One shaft carries a servo motor's magnets, brake hub and encoder, and drives the machine. Depths in mm behind the mounting face:
- Output: 14 h6, from −30; 5 mm key, 22.5 long; M5 end thread.
- Front bearing, bore 15: 5 to 16, pushed on from the front.
- Magnet core and two rings, bore 19: 19 to 61, pressed on from the rear.
- Brake hub, bore 15, 3 x 8 key: 69.35 to 79.35.
- Rear bearing, bore 12: 104 to 112, held both ways; a standard 1 mm circlip behind it.
- Encoder hub: 1:10 taper, 8 across at 115, drawn on by an M3 screw; it must run true and come off again.

Loads: 3.8 N m peak; 392 N across the output's middle while couplings are fitted; 196 N inward. Top speed 6000 rpm. 30,000 a year.

C45 is strong enough as delivered. With 392 N at −15 and the front bearing's middle at 10.5, the shaft bends by 10 N m: 30 MPa in the 15 mm journal. The peak torque puts about 8 MPa of shear in the 14 mm end, where the keyway weakens it.

It is turned from bar, the keyways are milled, and the seats and the taper are ground between the same centres, so the encoder runs true to the bearings. The end holes take the centres: their countersinks, 6.4 and 4 mm wide, are 60° cones, 1.2 and 0.9 mm deep. In the usual 90° countersink, a grinder's 60° centre would touch only the edge of the thread.

A 21 mm collar from 16 to 19 stops the front bearing on one side and the magnet parts on the other. From there the diameters only fall toward the rear: 19, 18.5, 15, 14.8, 12 and the taper. Every part slides freely to its seat, which core and rings share, and all but the encoder hub stop at a shoulder or at the part before them.

Press seats are 0.03 over for the core and 0.025 for the brake hub; bearing journals are 0.01 over. Keyways are 4.97 and 2.97 wide, so both keys grip and cannot rattle when the motor reverses.

The model, in FreeCAD:

```python
"""Shaft."""

import math
import FreeCAD as App
import Part
from FreeCAD import Vector

LEAD_IN = 0.5
PITCH = {2: 0.4, 2.5: 0.45, 3: 0.5, 5: 0.8}
DRILL_POINT, CENTRE_POINT = 140, 60  # the shaft is ground between centres, which bear in the end holes' countersinks
FRONT_BEARING, REAR_BEARING = (15, 35, 11, 21.4), (12, 28, 8, 17.1)  # 6202 and 6001, each with two contact seals and C3 clearance
WAVE_AT = 3.3
WAVE_H = 1.7
FRONT_BEARING_AT, REAR_BEARING_AT = WAVE_AT + WAVE_H, 104  # the rear one shuts the brake's dust out of the encoder
CLIP_AT = REAR_BEARING_AT + REAR_BEARING[2]
CLIP_GROOVE_D = 11.5
CLIP_GROOVE_W = 1.1
SHEET_T, VARNISH_T, SHEETS, STACK_AT = 0.35, 0.01, 100, 22
STACK_L = SHEETS * (SHEET_T + VARNISH_T)  # the stator's stack of sheets, on whose middle the magnet core is centred
NOSE_H = 1.5
YOKE_END = REAR_BEARING_AT - NOSE_H
YOKE_L = 19.5
AIR_GAP = 0.15
PLATE_T = 3
POLE_AT = YOKE_END - YOKE_L
ARMATURE_AT = POLE_AT - AIR_GAP - PLATE_T
SHAFT_D, SHAFT_OUT, SHAFT_CHAMFER = 14, 30, 0.8  # h6
KEY_W = 5
KEYWAY_L = 25
KEYWAY_FLOOR = 4
KEY_FIT = 0.03  # both keyways are P9
TIP_THREAD, TIP_THREAD_L, TIP_DRILL, TIP_SINK = 5, 10, 13, 6.4
JOURNAL_AT, COLLAR_D, CORE_SEAT_D, NECK_D, WAIST_D = 3, 21, 19, 18.5, 14.8
JOURNAL_FIT, PRESS_FIT, HUB_FIT = 0.01, 0.03, 0.025  # ground seats in reamed bores
CORE_L = 38
CORE_AT = STACK_AT - round((CORE_L - STACK_L) / 2)
RING_T = 2
HUB_L = 10
HUB_BORE = 15
HUB_AT = ARMATURE_AT - LEAD_IN - HUB_L
HUB_KEY_W = 3
HUB_KEY_L = 8
HUB_KEY_AT = HUB_AT + 1.5
HUB_KEY_SUNK = 1.8
TAPER_D, TAPER_AT, TAPER = 8, 115, 1 / 10  # the encoder hub sits without play on a ground taper, which is this thick at its mouth
TAIL_AT, TAIL_END, TAIL_THREAD_L, TAIL_DRILL, TAIL_SINK = 114.3, 123, 8.5, 10, 4


def tan(degrees):
    return math.tan(math.radians(degrees))


def turned(points):
    """A round piece about Z, from the (radius, z) corners of its half section."""
    corners = [Vector(r, 0, z) for r, z in points]
    section = Part.Face(Part.makePolygon(corners + corners[:1]))
    return Part.makeSolid(section.revolve(Vector(0, 0, 0), Vector(0, 0, 1), 360))


def keyway(floor, middle, length, width, depth):
    """A round-ended slot along Z that is open towards +X."""
    r, reach = width / 2, (length - width) / 2
    slot = Part.makeBox(depth, width, 2 * reach, Vector(floor, -r, middle - reach))
    ends = [Part.makeCylinder(r, depth, Vector(floor, 0, z), Vector(1, 0, 0)) for z in (middle - reach, middle + reach)]
    return slot.multiFuse(ends).removeSplitter()


def tapped(d, thread, drilled, sink):
    """A blind tapped hole that goes down from the origin."""
    core = (d - PITCH[d]) / 2
    mouth = [(sink / 2, 0), (d / 2, (d - sink) / 2 / tan(CENTRE_POINT / 2))]
    return turned([(0, 0), *mouth, (d / 2, -thread), (core, -thread), (core, -drilled), (0, -drilled - core / tan(DRILL_POINT / 2))])


def taper_radius(depth):
    return (TAPER_D - TAPER * (depth - TAPER_AT)) / 2


COLLAR_AT, NECK_AT, WAIST_AT = FRONT_BEARING_AT + FRONT_BEARING[2], CORE_AT + CORE_L + RING_T + 2 * LEAD_IN, HUB_AT + HUB_L + 2 * LEAD_IN
SHAFT_STEPS = [
    (SHAFT_D, -SHAFT_OUT, JOURNAL_AT),
    (FRONT_BEARING[0] + JOURNAL_FIT, JOURNAL_AT, COLLAR_AT),
    (COLLAR_D, COLLAR_AT, CORE_AT - RING_T),
    (CORE_SEAT_D + PRESS_FIT, CORE_AT - RING_T, NECK_AT),
    (NECK_D, NECK_AT, HUB_AT),
    (HUB_BORE + HUB_FIT, HUB_AT, WAIST_AT),
    (WAIST_D, WAIST_AT, REAR_BEARING_AT),
    (REAR_BEARING[0] + JOURNAL_FIT, REAR_BEARING_AT, TAIL_AT),
    (2 * taper_radius(TAIL_AT), TAIL_AT, TAIL_END),
]


def shaft_outline():
    """(radius, z) corners from tip to tail. A small step is one lead-in cone; a large one is a shoulder with a chamfer."""
    tip, tail = SHAFT_D / 2, taper_radius(TAIL_END - 0.3)
    corners = [(tip - SHAFT_CHAMFER, -SHAFT_OUT), (tip, SHAFT_CHAMFER - SHAFT_OUT)]
    for (before, _, z), (after, _, _) in zip(SHAFT_STEPS, SHAFT_STEPS[1:]):
        way, (low, high) = (1 if after > before else -1), sorted((before / 2, after / 2))
        step = [(low, z), (high, z + way * 2 * LEAD_IN)] if abs(after - before) < 2.5 * LEAD_IN else [(low, z), (high - 0.2, z), (high, z + way * 0.2)]
        corners += step[::way]
    return corners + [(tail, TAIL_END - 0.3), (tail - 0.3, TAIL_END)]


shaft = turned([(0, -SHAFT_OUT), *shaft_outline(), (0, TAIL_END)])
shaft = shaft.cut(turned([(CLIP_GROOVE_D / 2, CLIP_AT), (NECK_D / 2, CLIP_AT), (NECK_D / 2, CLIP_AT + CLIP_GROOVE_W), (CLIP_GROOVE_D / 2, CLIP_AT + CLIP_GROOVE_W)]))
shaft = shaft.cut(keyway(KEYWAY_FLOOR, -SHAFT_OUT, 2 * KEYWAY_L, KEY_W - KEY_FIT, KEY_W))
shaft = shaft.cut(keyway(HUB_BORE / 2 - HUB_KEY_SUNK, HUB_KEY_AT + HUB_KEY_L / 2, HUB_KEY_L, HUB_KEY_W - KEY_FIT, HUB_KEY_W))

tip_hole = tapped(TIP_THREAD, TIP_THREAD_L, TIP_DRILL, TIP_SINK)
tip_hole.Placement = App.Placement(Vector(0, 0, -SHAFT_OUT), App.Rotation(Vector(1, 0, 0), 180))
shaft = shaft.cut(tip_hole)
tail_hole = tapped(3, TAIL_THREAD_L, TAIL_DRILL, TAIL_SINK)
tail_hole.Placement = App.Placement(Vector(0, 0, TAIL_END), App.Rotation())
shaft = shaft.cut(tail_hole)

result = shaft.removeSplitter()
Part.show(result)
```
